Please design the shaft piece that bolts onto a small reducer's hub and drives a robot link. The hub's end face is the datum.

The hub is 20 mm round, with a 9 H7 bore 1.8 mm deep. On a 15.5 mm circle it has four M3 threads, 4.5 mm deep, at 45° and every 90°, and two 2 mm dowel holes, 4.6 mm deep, at 0° and 180°. The screws are countersunk, M3 x 6, with 5.5 mm heads; the dowels are 6 mm long.

Round the hub stands a fixed ring, 26 mm outside and 24 mm inside. Its rim is at 0.6 mm, and the seal inside it ends 0.3 mm below the datum. Help to keep dirt off that seal.

The link takes a 9 h6 shaft, 20 mm long, with a flat at 90° that leaves 8 mm across over the last 18 mm. It brings 3.3 N m, 630 N axially, and 200 N across, 8.3 mm from the shoulder. Hands touch it. 1,500 a year.

Bare hands and an h6 fit rule out steel that needs a coating, so this is stainless 303, which also cuts well. Shaft and disc are turned in one piece from bar, then milled, drilled and ground.

Strength is no issue: 200 N at 8.3 mm bends the 9 mm shaft by 1,660 / 71.6 = 23 MPa at its foot.

The disc is 25 mm wide and hides the inner half of the fixed ring's rim. Below it a 23.4 mm pad, 0.8 mm tall, dips into that ring with 0.3 mm round it and shields the seal. The disc then clears the rim by 0.2 mm.

Pad and disc together are 2.5 mm thick. That sinks the screw heads 0.2 mm below the surface and leaves 3.7 mm of thread in the hub. The countersinks end 0.3 mm from the shaft. An 8.98 mm spigot, 1.5 mm long, centres the piece, and a centre hole in the tip supports it for grinding.

CAD program (FreeCAD, mm):

```python
"""Output shaft. z = 0 is the face that lies on the hub; the flat faces +Y."""

import math
import FreeCAD as App
import Part
from FreeCAD import Vector

edge = 0.2  # chamfer on plain edges
lead_in = 0.3  # chamfer on pilots, seats and thread starts
slip = 0.02  # a pilot that plays no part in centring the gear is this much under its H7 bore
M3_clear = 3.2
centring_d = 9
shaft_d, shaft_l = 9, 20  # ISO 286 h6
flat_across, flat_l = 8, 18
disc_d, disc_t = 25, 1.7
pad_d, pad_h, shaft_spigot_h = 23.4, 0.8, 1.5  # the pad runs inside the fixed ring and shields the seal
disc_circle, disc_screw_count, disc_screw_start = 15.5, 4, 45
sink_d = 5.9
sink_depth = 0.4
dowel_d = 2
dowel_mouth_d = 2.8
centre_d, centre_mouth_d, centre_depth = 1, 2.1, 2.2  # centre hole DIN 332 A1
disc_top = pad_h + disc_t
ORIGIN, Z = Vector(0, 0, 0), Vector(0, 0, 1)


def outline(*corners):
    """Points (radius, 0, z) of a turned section, from corners (diameter, z) or (diameter, z, chamfer)."""
    points = [Vector(c[0] / 2, 0, c[1]) for c in corners]
    out = []
    for k, (corner, p) in enumerate(zip(corners, points)):
        ends = (points[k - 1], points[(k + 1) % len(points)])
        out += [p + (q - p).normalize() * corner[2] for q in ends] if len(corner) > 2 else [p]
    return out


def section(*corners):
    """The half section of a turned piece, ready to revolve about Z."""
    points = outline(*corners)
    return Part.Face(Part.makePolygon(points + points[:1]))


tip = disc_top + shaft_l
cone = (centre_mouth_d - centre_d) / 2 / math.tan(math.radians(30))
sink_cone, dowel_cone = (sink_d - M3_clear) / 2, (dowel_mouth_d - dowel_d) / 2
part = section(
    (0, -shaft_spigot_h), (centring_d - slip, -shaft_spigot_h, lead_in), (centring_d - slip, 0),
    (pad_d, 0, edge), (pad_d, pad_h), (disc_d, pad_h, edge), (disc_d, disc_top, edge),
    (shaft_d, disc_top, edge / 2), (shaft_d, tip, lead_in),
    (centre_mouth_d, tip), (centre_d, tip - cone), (centre_d, tip - centre_depth),
    (0, tip - centre_depth - centre_d * 0.3)).revolve(ORIGIN, Z, 360)
part = part.cut(Part.makeBox(shaft_d, shaft_d, flat_l,
                             Vector(-shaft_d / 2, flat_across - shaft_d / 2, tip - flat_l)))

screw_hole = section(
    (0, 0), (M3_clear, 0), (M3_clear, disc_top - sink_depth - sink_cone),
    (sink_d, disc_top - sink_depth), (sink_d, disc_top), (0, disc_top)).revolve(ORIGIN, Z, 360)
screw_hole.translate(Vector(disc_circle / 2, 0, 0))
dowel_hole = section(
    (0, 0), (dowel_d, 0), (dowel_d, disc_top - dowel_cone),
    (dowel_mouth_d, disc_top), (0, disc_top)).revolve(ORIGIN, Z, 360)
dowel_hole.translate(Vector(disc_circle / 2, 0, 0))

holes = [screw_hole.rotated(ORIGIN, Z, disc_screw_start + k * 360 / disc_screw_count)
         for k in range(disc_screw_count)]
holes += [dowel_hole.rotated(ORIGIN, Z, angle) for angle in (0, 180)]

result = part.cut(holes)
Part.show(result)
```
